In a steered drive unit, this part joins the gear case below to the steering ring gear above, and houses a greased spur pair. Take the steering axis as x = y = 0 and the case's top face as z = 0. That face runs from x = 42 to 128, with M10 threads at x = 56 and 108, y = ±38. A shaft rises at x = 76; its 52 mm bearing cup stands 5 mm proud and must be held down. The pinion, 42 mm over its teeth, turns on the steering axis, and the 118 mm wheel on the shaft, both from z = 25 to 45. The wheel's end bolt reaches 56.3. The ring gear lies at z = 58, with M10 screws at (-46, ±56), (42, ±68) and (100, ±71), and 6 mm dowels at (72, ±74). Stay within 160 mm of the axis. The road wheel pushes up with 12 kN at x = 0, and sideways with up to 5 kN at z = -238. Yearly need: 120.

The load enters to one side: 12 kN pushes at the axis, 42 mm outside the case's edge. With the side push, the two far screws pull (12 x 42 + 5 x 238) / 66 = 26 kN, or 13 each. That calls for a stiff floor and a closed rim in one piece, and a sand casting in grey iron gives both from one pattern.

The pocket follows the two gears with 4 mm or more to spare and has 1.5° of draft. Its floor is 14 mm thick, cut to 12 under the case screws. Their 10 mm heads then end 3 mm below the gears.

Underside and rim are milled 58 mm apart, which leaves 1.7 mm over the wheel's end bolt. A 52 mm recess, 5 mm deep, centres the bearing cup and clamps it, and a 48 mm hole above lets the shaft through. The six screws for the ring gear go into the rim, outside the pocket. Two dowels there fix the ring gear's place, and so the spur gears' centre distance.

The part in FreeCAD (millimetres):

```python
"""Gear pan. Heights count from the ground: the case's top face, z = 0 in the brief, is z = 238 here."""

import math
import FreeCAD as App
import Part
from FreeCAD import Vector

CLEAR = {3: 3.4, 4: 4.5, 5: 5.5, 6: 6.6, 8: 9, 10: 11, 12: 13.5, 16: 17, 20: 21}
PITCH = {3: 0.5, 4: 0.7, 5: 0.8, 6: 1, 8: 1.25, 10: 1.5, 12: 1, 14: 1.5, 16: 2, 20: 2.5, 22: 1.5}  # M12, M14 and M22 are fine threads
BLIND = {6: 14, 8: 18, 10: 22}  # depth of blind threads
TAP_DRILL = {4: 3.3, 5: 4.2, 6: 5, 8: 6.8, 10: 8.5, 12: 11, 14: 12.5, 22: 20.5}
DOWEL_FIT = 0.01
LEAD_IN = 0.8
SIDES = (-1, 1)
SPUR_M, PINION_TEETH, SPUR_TEETH = 2, 19, 57
SHAFT_X = SPUR_M * (PINION_TEETH + SPUR_TEETH) / 2
CASE_TOP = 238
DRAFT = 1.5
SHAFT_BEARING, SHAFT_BEARINGS_Z = (25, 52, 16.25, 15, 13), (194, 230)  # 30205, back to back
CUPS_Z = (SHAFT_BEARINGS_Z[0] + SHAFT_BEARING[2] - SHAFT_BEARING[4], SHAFT_BEARINGS_Z[1] + SHAFT_BEARING[4])  # case and pan clamp cups and spacer between these
DOWELS = [(72, -74), (72, 74)]
DOWEL = (6, 20)
SHAFT_WAY, COUNTERBORE = 48, 18
PAN_FLOOR = 250
PAN_TOP = 296
CASE_SCREWS = [(x, y) for x in (56, 108) for y in (-38, 38)]
PAN_SCREWS = [(x, s * y) for x, y in ((-46, 56), (42, 68), (100, 71)) for s in SIDES]


def outline(points, z, inset=0):
    """A closed outline at height z through (x, y, corner radius), moved inwards by inset."""
    corners = []
    for before, p, after in zip([points[-1], *points], points, [*points[1:], points[0]]):
        at, r = Vector(p[0], p[1], z), p[2]
        u = (Vector(before[0], before[1], z) - at).normalize()
        v = (Vector(after[0], after[1], z) - at).normalize()
        half = u.getAngle(v) / 2
        inwards = (u + v).normalize()
        centre = at + inwards * (r / math.sin(half))
        arc = [at + u * (r / math.tan(half)), centre - inwards * r, at + v * (r / math.tan(half))]
        corners.append([centre + (q - centre) * ((r - inset) / r) for q in arc])
    edges = []
    for corner, following in zip(corners, [*corners[1:], corners[0]]):
        edges.append(Part.Arc(*corner).toShape())
        edges.append(Part.LineSegment(corner[-1], following[0]).toShape())
    return Part.Wire(edges)


def drafted(points, top, bottom):
    """A solid with the outline at its top, narrowing by the draft down to its bottom."""
    inset = (top - bottom) * math.tan(math.radians(DRAFT))
    return Part.makeLoft([outline(points, top), outline(points, bottom, inset)], True, True)


def rod(d, z0, z1, places):
    """Round bars from z0 up to z1 at each (x, y)."""
    return [Part.makeCylinder(d / 2, z1 - z0, Vector(x, y, z0)) for x, y in places]


def tap(d, depth, top, places):
    """Blind tapped holes down from top, with their pilot drilled three pitches deeper."""
    return rod(d, top - depth, top, places) + rod(TAP_DRILL[d], top - depth - 3 * PITCH[d], top, places)


def gear_pan_casting(stock=0):
    """The gear pan as it leaves the sand, with stock on its rim and its underside."""
    top, grow = PAN_TOP + stock, stock * math.tan(math.radians(DRAFT))
    half = [(-62 - grow, 70 + grow, 16), (120 + grow, 88 + grow, 16), (148 + grow, 30, 40)]
    body = drafted([*half, *[(x, -y, r) for x, y, r in half[::-1]]], top, CASE_TOP - stock)
    pocket = drafted(
        [(-34 - grow, -24 - grow, 30), (SHAFT_X + 64 + grow, -97 - grow, 62), (SHAFT_X + 64 + grow, 97 + grow, 62), (-34 - grow, 24 + grow, 30)],
        top,
        PAN_FLOOR + 2,
    )
    pocket = pocket.makeFillet(3, [e for e in pocket.Edges if e.CenterOfMass.z < PAN_FLOOR + 2.01])
    return body.cut(pocket)


shaft = [(SHAFT_X, 0)]
holes = rod(SHAFT_WAY, CASE_TOP, PAN_TOP, shaft)
holes += rod(SHAFT_BEARING[1], CASE_TOP, CUPS_Z[1], shaft)
# A chamfer on the mouth of the bearing's bore
holes.append(Part.makeCone(SHAFT_BEARING[1] / 2 + LEAD_IN, SHAFT_BEARING[1] / 2 - 1, LEAD_IN + 1, Vector(SHAFT_X, 0, CASE_TOP)))
holes += rod(CLEAR[10], CASE_TOP, PAN_FLOOR, CASE_SCREWS)
holes += rod(COUNTERBORE, PAN_FLOOR, PAN_FLOOR + 5, CASE_SCREWS)
holes += tap(10, BLIND[10], PAN_TOP, PAN_SCREWS)
holes += rod(DOWEL[0] - DOWEL_FIT, PAN_TOP - DOWEL[1] / 2, PAN_TOP, DOWELS)
holes += rod(DOWEL[0] - 0.2, PAN_TOP - DOWEL[1] / 2 - 3, PAN_TOP, DOWELS)

pan = gear_pan_casting()
for hole in holes:
    pan = pan.cut(hole)

result = pan.removeSplitter()
Part.show(result)
```
